At the end of each quadcopter arm, this part is the seat for a motor that pulls up to 42 N upward. Taking the motor's axis as datum and x outward along the arm, the motor has four M3 holes on a 19 mm circle, turned 25 degrees from x (mirrored on neighbouring arms), and a shaft end up to 6 mm across; two upright arm trusses 4 mm thick come up from below with 6.4 mm tabs at (-19.3, ±8.0), converging outward at 16 degrees each, and 4.5 mm posts for M3 screws stand at (-22, 0) and (16, ±16). The firm stocks spares and wants one version for all four arms, 1,200 a year.

One flat plate can serve left and right if everything but the motor pattern is symmetrical about the arm. Here it is, so turning the plate over mirrors the 25 degree pattern.

It is routed from 2 mm phenolic laminate, about 50 x 40 mm. Three screws surround the motor, one between the trusses and two at the outer corners, so the thrust is held on both sides of the axis.

The trusses resist tipping through their tabs. The moment is 42 N x 19.3 mm = 0.8 N m, shared with a second plate below. The slots are 6.5 x 4.1 mm, with drilled corner reliefs set toward the sides so that the ends stay flat where the tabs push.

A 7.5 mm centre hole clears the shaft end and leaves about 4 mm of sheet to each motor screw hole.

CAD program (build123d, mm):

```python
"""Upper motor plate."""

import functools
from build123d import *

TRUSS_T = 4
MOTOR_T = 2
M3_HOLE = 3.2
ARM_LENGTH, ROOT_SPACING, TRUSS_ANGLE = 138, 84, 16
TIP_SLOT = 6.5
TAB_PLAY = 0.1
RELIEF_D, RELIEF_INSET = 1, (0.45, 0.15)  # drilled in a slot's corners, toward its sides, so that its ends keep 3.4 to bear on
TIP_TAB = 123.5
MOTOR_PLATE = [(-30, 0, 2), (-25.2, 16.8, 2), (-11, 15.6, 90), (21.3, 21, 4), (16.2, 0, 60)]
MOTOR_PCD, MOTOR_CLOCKING, MOTOR_BORE = 19, 25, 7.5  # 19 mm motor pattern, 4 x M3
INNER_POST, CORNER_POST = (-22, 0), (16, 16)
ARM_ROOTS = [Location((-ARM_LENGTH, side * ROOT_SPACING / 2), -side * TRUSS_ANGLE) for side in (1, -1)]
TIP_POSTS = [INNER_POST, CORNER_POST, (CORNER_POST[0], -CORNER_POST[1])]


def rounded(corners):
    """A polygon whose corners are (x, y, radius)."""
    with BuildSketch() as sketch:
        with BuildLine():
            FilletPolyline(*[c[:2] for c in corners], radius=[c[2] for c in corners], close=True)
        make_face()
    face = sketch.face()
    return face if face.normal_at().Z > 0 else -face


def symmetric(half, flip=(-1, 1)):
    """The whole outline from one half, whose first and last corner lie on the line of symmetry."""
    other = [(x * flip[0], y * flip[1], r) for x, y, r in half[-2:0:-1]]
    ends = [[corner] if corner[2] else [] for corner in (half[0], half[-1])]
    return rounded(ends[0] + half[1:-1] + ends[1] + other)


def tab_slot(length):
    width = TRUSS_T + TAB_PLAY
    with BuildSketch() as sketch:
        Rectangle(length, width)
        with GridLocations(length - 2 * RELIEF_INSET[0], width - 2 * RELIEF_INSET[1], 2, 2):
            Circle(RELIEF_D / 2)
    return sketch.sketch


def motor_outline(grow=0):
    outline = symmetric(MOTOR_PLATE, flip=(1, -1))
    return Face(outline.outer_wire().offset_2d(grow)) if grow else outline


def motor_blank():
    """What the upper and the lower motor plate share."""
    with BuildSketch() as sketch:
        add(motor_outline())
        with Locations(*[root * Pos(TIP_TAB, 0) for root in ARM_ROOTS]):
            add(tab_slot(TIP_SLOT), mode=Mode.SUBTRACT)
        with Locations(*TIP_POSTS):
            Circle(M3_HOLE / 2, mode=Mode.SUBTRACT)
    return sketch.sketch


@functools.cache
def make_upper_motor_plate():
    with BuildPart() as plate:
        extrude(motor_blank(), MOTOR_T)
        Hole(MOTOR_BORE / 2)
        with PolarLocations(MOTOR_PCD / 2, 4, MOTOR_CLOCKING):
            Hole(M3_HOLE / 2)
    return plate.part


result = make_upper_motor_plate()
```
